- A small lever in an airbrush that passes the trigger's pull to the tube holding the paint needle.
- Datum: its rocking point, on the rim of a 2 mm round pocket that is 1.2 mm deep below it. The floor round the pocket curves up at the sides, radius 3.25 mm.
- At rest the lever leans 25° forward; it swings back 21°.
- A 1.2 mm needle passes through its middle, axis 3.1 mm above the datum.
- The tube's edge touches its rear 5.6 mm above the datum.
- The trigger, a 4 mm round bar, touches its front 6.5 mm up at rest and 7.5 mm up at full pull. It also slides down 1.2 mm there.
- The slot above is 3.3 mm wide.
- Worst loads: at rest, 82 N from the trigger, 7.2 mm from the rocking point, while the tube resists at 6.0 mm; at full pull, 63 N at 7.3 mm, while the tube resists at 5.6 mm.
- 15,000 a year, dropped in by hand from above.

This is a thin, hard-worked lever, so I stamp and bend it from 0.7 mm stainless spring strip (301). At this volume a progressive die is worth having.

It is 3.1 mm wide to run in the slot. The foot narrows to 1.4 mm and reaches 1.1 mm into the pocket. Its shoulders start 0.8 mm up, clear of the curved floor.

The needle needs an eye. As the lever swings, the needle's crossing shifts along the strip, so the eye is 1.4 mm wide and runs from 2.4 to 4.6 mm. The webs beside it are 0.85 mm each. The foot takes most at full pull, 63 × (7.3 − 5.6)/5.6 = 19 N, so the webs see about 19 × 3.9 / 0.139 mm³, or 530 MPa, within hard strip's reach.

Above 6.8 mm the strip bends back 45° on a 3.2 mm radius. The trigger slides on that smooth belly and never meets an edge.

The part in CadQuery (millimetres):

```python
"""Rocker. The origin is its rocking point; X runs up the leg, which leans 25° forward at rest, and Z points to the rear."""

import math

import cadquery as cq

SLOT_W = 3.3
ROCKER_T, ROCKER_W, FOOT_W, FOOT_L, FOOT_H = 0.7, SLOT_W - 0.2, 1.4, 1.1, 0.8
LEG_L, BELLY_R, BELLY, TIP_L = 6.8, 3.2, 45, 0.9  # the belly's radius is at the middle of the strip
EYE_W, EYE_LOW, EYE_HIGH = 1.4, 2.4, 4.6


def tip_point(radius, along):
    """A point of the tip, at a radius of the belly and a distance past the belly's end."""
    a = math.radians(BELLY)
    return (
        LEG_L + radius * math.sin(a) + along * math.cos(a),
        BELLY_R - radius * math.cos(a) + along * math.sin(a),
    )


outer_r, inner_r = BELLY_R + ROCKER_T / 2, BELLY_R - ROCKER_T / 2

rocker = (
    cq.Workplane("XZ")
    .moveTo(-FOOT_L, -ROCKER_T / 2)
    .lineTo(LEG_L, -ROCKER_T / 2)
    .tangentArcPoint(tip_point(outer_r, 0), relative=False)
    .lineTo(*tip_point(outer_r, TIP_L))
    .lineTo(*tip_point(inner_r, TIP_L))
    .lineTo(*tip_point(inner_r, 0))
    .tangentArcPoint((LEG_L, ROCKER_T / 2), relative=False)
    .lineTo(-FOOT_L, ROCKER_T / 2)
    .close()
    .extrude(ROCKER_W / 2, both=True)
)

eye = (
    cq.Workplane("XY")
    .center((EYE_LOW + EYE_HIGH) / 2, 0)
    .slot2D(EYE_HIGH - EYE_LOW, EYE_W)
    .extrude(BELLY_R, both=True)
)
foot_sides = (
    cq.Workplane("XY")
    .pushPoints([
        (FOOT_H - FOOT_L, (ROCKER_W + FOOT_W) / 2),
        (FOOT_H - FOOT_L, -(ROCKER_W + FOOT_W) / 2),
    ])
    .rect(2 * FOOT_L, ROCKER_W)
    .extrude(BELLY_R, both=True)
)

result = rocker.cut(eye).cut(foot_sides)
```
